A heavy filter is slid by hand into an air shower and then clamped against an upright steel wall. This ledge carries it meanwhile. Sizes in mm, from the wall and the filter's underside.

- Filter: 610 wide and high, 120 deep, 5.5 kg. Its gasket is 6 thick, and holds it 4 off the wall once it is clamped.
- It must stand safely before the clamps are on, and find its way in without catching.
- Two clamps pull on M8 studs, square to the wall, 250 either side of the middle and 15 below the filter. The studs are held here, by nuts 14 across flats, because the wall may not be pierced.
- Side guides stand 614 apart inside, with feet reaching 25 outward. The ledge closes the frame below them.
- The wall is 1.5 sheet, and has to stay flat between the clamps.
- Room: 690 long, 120 out from the wall.
- It stands in filtered air.
- 240 a year, without press tools.

Before it is clamped, the filter must not tip off. Its centre of gravity then lies 6 + 60 = 66 from the wall, so the ledge is level out to 100. Beyond that, a lip 10 long slopes down at 30 degrees and guides the filter's edge up on to it.

The ledge alone does not make the filter safe: 54 x 34 / 610 = 3 N outward at its top tips it. A ledge level out to 120 would raise that only to 5 N, so the frame's head, 612 above the ledge, has to catch the filter. A filter can be 3 under its size, which leaves 5 above it. Tipping about the ledge's edge, its upper back edge rises by those 5 at 3.9 degrees, and has then moved 607 x sin 3.9 = 41 outward, to 47 from the wall. A head 35 deep would miss it by 12. The head's designer is therefore asked for one level out to 80, with its flare beyond that. As long as the frame lacks that head, a hand must stay on the filter until it is clamped. When the head catches the filter, its centre of gravity is still 13 inside the ledge's edge, so it falls back against the wall when let go.

The part is an angle of 2 mm DC01, laser cut, folded and powder-coated with the cabinet. The filter's 54 N at 66 mm gives 3.6 N m at the fold. Over 664 of length that is about 8 MPa.

The other leg, 25 deep, lies on the wall below the filter. Two 10.5 holes locate weld nuts for the studs, and 25 is just enough to seat a nut centred 15 down. Each stud has an 8 mm plug-weld hole 25 to either side, so its pull enters the wall close by. Between the clamps, the angle stiffens the thin sheet along the seat. For that it must be joined to it there too, since the gasket pushes the wall away from the angle: the 450 between the inner plug welds gets spot welds every 75, which need no holes.

At 664 long, it runs under the feet of both guides.

The part in OpenSCAD (millimetres):

```openscad
// Filter shelf.

$fn = 96;
EPS = 0.01;

PLATE = 2;
PLUG_WELD = 8;
WELD_NUT_HOLE = 10.5;

HEPA = 610;
FILTER_PLAY = 2;
ANGLE_FOOT = 25;
STUD_OUT = 15;
STUD_U = row(2, 500);
STUD_WELDS = row(2, 50);  // plug welds on both sides of each stud
FLARE_L = 10;  // lead-in of the angles round the filter: length and degrees
FLARE = 30;
FRAME_W = HEPA + 2 * FILTER_PLAY;
SHELF = [FRAME_W + 2 * ANGLE_FOOT, 100];

function row(count, pitch, middle = 0) =
    [for (k = [0 : count - 1]) middle + (k - (count - 1) / 2) * pitch];

function polar(radius, degrees) = radius * [cos(degrees), sin(degrees)];

function arc(centre, radius, from, to) =
    let (steps = ceil($fn * abs(to - from) / 360))
    [for (k = [0 : steps]) centre + polar(radius, from + (to - from) * k / steps)];

// Holes at places on the foot, right through
module drill(places, diameter) {
    for (place = places)
        translate([place[0], place[1], -EPS])
            cylinder(d = diameter, h = PLATE + 2 * EPS);
}

// Section of folded sheet: foot, upright and flare; inside radii of one gauge
module angle_section(reach, gauge) {
    inside = gauge;
    outside = inside + gauge;
    foot_bend = [-outside, outside];
    flare_bend = [-outside, reach - outside * tan(FLARE / 2)];
    tip = [-FLARE_L * sin(FLARE), reach + FLARE_L * cos(FLARE)];

    polygon(concat(
        [[-ANGLE_FOOT, 0]],
        arc(foot_bend, outside, -90, 0),
        arc(flare_bend, outside, 0, FLARE),
        [tip, tip - polar(gauge, FLARE)],
        arc(flare_bend, inside, FLARE, 0),
        arc(foot_bend, inside, 0, -90),
        [[-ANGLE_FOOT, gauge]]
    ));
}

// One side of the frame that guides the HEPA filter, by a flared edge, and keeps its seat flat between the clamps.
// The wall is z = 0 and the filter's underside y = 0. In use +y is up and z leads out from the wall, so the ledge is drawn upright
module make_filter_angle(length, reach, studs = []) {
    difference() {
        rotate([90, 0, 90])
            linear_extrude(height = length, center = true)
                angle_section(reach, PLATE);
        drill([for (stud = studs) [stud, -STUD_OUT]], WELD_NUT_HOLE);
        drill([for (stud = studs, along = STUD_WELDS) [stud + along, -STUD_OUT]], PLUG_WELD);
    }
}

make_filter_angle(SHELF[0], SHELF[1], STUD_U);
```
